A door closer's forearm ends at the door frame, and this bracket holds its pivot pin there. The frame's face is the datum; it is timber and 40 mm high.

The forearm's eye is 15.5 mm across and, with its bush, 11.8 mm tall; it swings through 165° round the pin. The pin is 8.85 mm in diameter and goes in from below, with a 12 mm head. Its top end is reduced to 7.8 mm with a flat 3.2 mm from its centre, and an M5 screw draws it up, so the bracket must keep it from turning.

The fitter chooses among three pin positions, 11.5 mm apart along the frame and 13 mm off it. Two 5 mm countersunk wood screws with 9.2 mm heads fix the bracket. The forearm pushes toward the frame with up to 580 N and pulls with 230 N. Volume: 50,000 a year.

Supporting the pin on both sides of the eye makes this a channel: DC01 strip, 1.5 mm thick, stamped and folded in a progressive die, then painted. The ears stand 12.2 mm apart, which leaves the bush 0.4 mm of play, and the whole is 15.2 mm high.

Each ear has three holes. The lower ones are 9 mm, to pass the pin. The upper ones are 8 mm with a flat toward the frame, which holds the pin while its screw is tightened. Shared between two ears, 580 N presses on the lower hole with 22 MPa. In the upper one the push lands on the flat, which the pin meets over 4.5 mm, and makes 43 MPa; DC01 yields at no less than 140 MPa.

The ears reach 21.5 mm from the frame, 4 mm past the holes, and taper from 57 mm at the base to 28 mm at the nose.

The wood screws sit 20.7 mm either side of the middle, outside the pin holes, so a driver reaches them between the ears. In such thin strip the countersinks are shallow and the heads stand 1.1 mm proud, still clear of the eye.

CAD program (FreeCAD, mm):

```python
"""Shoe."""

import math

import FreeCAD as App
import Part
from FreeCAD import Vector

SCREW_HOLE = 5.5
PIVOT_L = 12.2
LINER_BORE = 9
SHOE_L = 57
SHOE_DEPTH = 21.5
SHOE_T = 1.5
SHOE_R = 1
SHOE_NOSE = 28
SHOE_HOLE_Y, SHOE_PITCH, SHOE_SCREW_X, SHOE_SINK = -13, 11.5, 20.7, 7
KEY_D, KEY_FLAT = 8, 3.3
SHOE_H = PIVOT_L + 2 * SHOE_T

X, Y, Z = Vector(1, 0, 0), Vector(0, 1, 0), Vector(0, 0, 1)


def edges_at(shape, axis, y):
    """Straight edges along axis that lie at the given y."""
    return [
        e
        for e in shape.Edges
        if all(abs(v.Y - y) < 1e-5 for v in e.Vertexes)
        and abs(e.tangentAt(e.FirstParameter).dot(axis)) > 0.999
    ]


def key_hole(play=0):
    """Round, with a flat toward the frame that keeps the shoe pin from turning."""
    r, flat = KEY_D / 2 - play, KEY_FLAT - play
    x = math.sqrt(r**2 - flat**2)
    start, end = Vector(-x, flat, 0), Vector(x, flat, 0)
    arc = Part.Arc(start, Vector(0, -r, 0), end).toShape()
    return Part.Face(Part.Wire([arc, Part.LineSegment(end, start).toShape()]))


holes = [(k * SHOE_PITCH, SHOE_HOLE_Y) for k in (-1, 0, 1)]

half = [(SHOE_NOSE / 2, -SHOE_DEPTH), (SHOE_L / 2, -SHOE_R - 2 * SHOE_T), (SHOE_L / 2, 0)]
outline = half + [(-x, y) for x, y in half[::-1]]
points = [Vector(x, y, -SHOE_H / 2) for x, y in outline + outline[:1]]
shoe = Part.Face(Part.makePolygon(points)).extrude(Z * SHOE_H)
shoe = shoe.makeFillet(2, edges_at(shoe, Z, -SHOE_DEPTH))
shoe = shoe.makeFillet(SHOE_R + SHOE_T, edges_at(shoe, X, 0))

channel = Part.makeBox(
    SHOE_L, SHOE_DEPTH, PIVOT_L, Vector(-SHOE_L / 2, -SHOE_T - SHOE_DEPTH, -PIVOT_L / 2)
)
channel = channel.makeFillet(SHOE_R, edges_at(channel, X, -SHOE_T))
shoe = shoe.cut(channel)

key = key_hole().extrude(Z * SHOE_H)
for x, y in holes:
    shoe = shoe.cut(key.translated(Vector(x, y, 0)))
    shoe = shoe.cut(Part.makeCylinder(LINER_BORE / 2, SHOE_H, Vector(x, y, 0), -Z))

for side in (1, -1):
    seat = Vector(side * SHOE_SCREW_X, -SHOE_T, 0)
    shoe = shoe.cut(Part.makeCylinder(SCREW_HOLE / 2, SHOE_T, seat, Y))
    shoe = shoe.cut(Part.makeCone(SHOE_SINK / 2, 0, SHOE_SINK / 2, seat, Y))

result = shoe.removeSplitter()
Part.show(result)
```
